Job: join the two side plates of a carriage that rolls up and down a square mast, and carry the hand knob that clamps it there.

- Datum: the mast's axis, x to the rear; heights from the knob's axis.
- The mast's rear face is at x = 25 mm, or 25.3 mm when galvanised.
- The side plates are 60.8 mm apart inside.
- The knob has an M10 stud, 35 mm long, which points forward and presses on the mast. Its hub must stay clear when tight.
- Rollers behind the mast leave free heights from −112 to +106 mm.
- Clamping force by hand: about 1.5 kN.
- The carriage must stay square when the load pulls to one side.
- 150 a year; site weather.

The knob's thread decides the thickness. A 10 mm plate gives an M10 stud a full diameter of thread without a welded nut. With 1.5 kN in the middle of the 60.8 mm span, bending is about 23 N·m. A point load spreads over only about one span's width, so about 60 mm of the plate's height carries this; less the hole, that makes 27 MPa, so S235 will do.

The plate is 60.8 mm wide and fills the gap between the side plates exactly. It is 120 mm high, which gives two long welds that hold the carriage square. The threaded hole is on the centre line, 30 mm from the upper end, so the plate runs from −90 to +30 mm and clears the rollers.

With its front face at x = 31 mm it misses the mast by about 6 mm. The blank is laser-cut, and the thread is masked when the carriage is powder coated.

The model, in CadQuery:

```python
"""Carriage bridge, lying on its front face: here x runs up the mast from the plate's middle, 30 below the knob's axis, and z runs to the rear."""

import cadquery as cq

fork_play = 0.8
carriage_y = 30 + fork_play / 2
bridge_size = (120, 2 * carriage_y, 10)

size = bridge_size
holes = [(bridge_size[0] / 2 - 30, 0, 10)]

result = cq.Workplane("XY").box(*size, centered=(True, True, False))
for x, y, d in holes:
    result = result.cut(cq.Workplane("XY").center(x, y).circle(d / 2).extrude(size[2]))
```
